An even glowing line has to run round an oval plate on a toy robot's chest, lit by small lamps on a circuit board behind it. With depths counted back from the chest's outer face, the wall is 1.6 mm thick with a round-ended window 26.8 x 36.0 mm, the board's face lies at 7.7 mm, and the plate, 21.2 x 30.4 mm and 1.6 mm thick, is screwed to that board and must sit centred and flush in the window; this part fills the gap between them and must not fall out or rattle when a child presses on the chest. The toy is used indoors, and 60,000 are made a year.

This part is both a lamp cover and a frame for the plate. Diffusing polycarbonate spreads the separate lamps into one line and is tough enough for thin feet under a child's finger. It is moulded in one piece, parted at its flange.

The outside is 26.6 x 35.8 mm, 0.1 mm a side inside the window, and stands 0.3 mm proud of the chest. The opening for the plate is 21.4 x 30.6 mm, so the visible line is 2.6 mm wide. Its ledge, 0.8 mm wide and 1.6 mm below the chest's face, sets the plate flush.

A flange 28.2 x 37.4 mm stays behind the wall, so the ring can't come out forward. Four feet, 1.8 mm thick at their tips, reach from the flange to the board and stop it from being pushed in. They stand near the rim at the top and bottom of the oval, where they shade the line least.

The part in build123d (millimetres):

```python
"""Chest light ring.

x runs across the chest, y up and z out of it. The chest's outer face lies at z = 28, the board's face at z = 20.3, and the middle of the oval at y = 37.3.
"""

import math
from build123d import *

WALL = 1.6
DRAFT = 0.7
TAPER = math.tan(math.radians(DRAFT))
DEEP = 34  # a post's default end, not used here
CHEST_H = 28
OVAL_V, OVAL_W, OVAL_L, OVAL_LINE = 37.3, 26.6, 35.8, 2.6
CHEST_BOARD_H = 20.3


def polar(r, degrees, centre=(0, 0)):
    return centre[0] + r * math.cos(math.radians(degrees)), centre[1] + r * math.sin(math.radians(degrees))


def post(at, d, h0=-1.0, h1=DEEP, grow=1):
    """A boss or core pin, d across at h0, with draft toward h1."""
    wide = d / 2 + grow * TAPER * abs(h1 - h0)
    return Solid.make_cone(d / 2, wide, abs(h1 - h0), Plane((*at, h0), x_dir=(0.6, 0.8, 0), z_dir=(0, 0, h1 - h0)))


def rounded(u0, u1, v0, v1, h, low, high=None):
    """A rectangle at height h, with the radius low at its lower corners and high at its upper ones."""
    edges, high = [], high or low
    for u, v, r, a in ((u1 - low, v0 + low, low, -90), (u1 - high, v1 - high, high, 0), (u0 + high, v1 - high, high, 90), (u0 + low, v0 + low, low, 180)):
        edges.append(Edge.make_three_point_arc(*((*polar(r, a + t, (u, v)), h) for t in (0, 45, 90))))
    lines = [Edge.make_line(a @ 1, b @ 0) for a, b in zip(edges, [*edges[1:], edges[0]]) if (a @ 1 - b @ 0).length > 1e-6]
    return Wire(edges + lines)


def tiers(*wires):
    return Solid.make_loft(wires, ruled=True)


def pad(at, wide, long, h0, h1, r=None, slope=TAPER):
    """A rounded block, or without r a stadium, at its size at h0, narrowing toward h1."""
    r = r or min(wide, long) / 2
    tier = lambda h, less: rounded(at[0] - wide / 2 + less, at[0] + wide / 2 - less, at[1] - long / 2 + less, at[1] + long / 2 - less, h, r - less)
    return tiers(tier(h0, 0), tier(h1, slope * abs(h1 - h0)))


PLATE = (OVAL_W - 2 * OVAL_LINE, OVAL_L - 2 * OVAL_LINE)
PLATE_BACK = CHEST_H - WALL

middle = (0, OVAL_V)
with BuildPart() as ring:
    add(pad(middle, OVAL_W + 1.6, OVAL_L + 1.6, PLATE_BACK - 1.3, PLATE_BACK - 0.1))  # flange
    add(pad(middle, OVAL_W, OVAL_L, PLATE_BACK - 0.1, CHEST_H + 0.3))
    add([pad(middle, *PLATE, PLATE_BACK, 30, slope=-TAPER), pad(middle, PLATE[0] - 1.6, PLATE[1] - 1.6, 20, 30, slope=0)], mode=Mode.SUBTRACT)
    add([post((u, OVAL_V + v), 1.8, CHEST_BOARD_H, PLATE_BACK - 0.3) for u in (-5.4, 5.4) for v in (-17.4, 17.4)])  # feet on the board, mostly outside the lit band: they reach 0.4 under its outer edge

result = ring.part
```
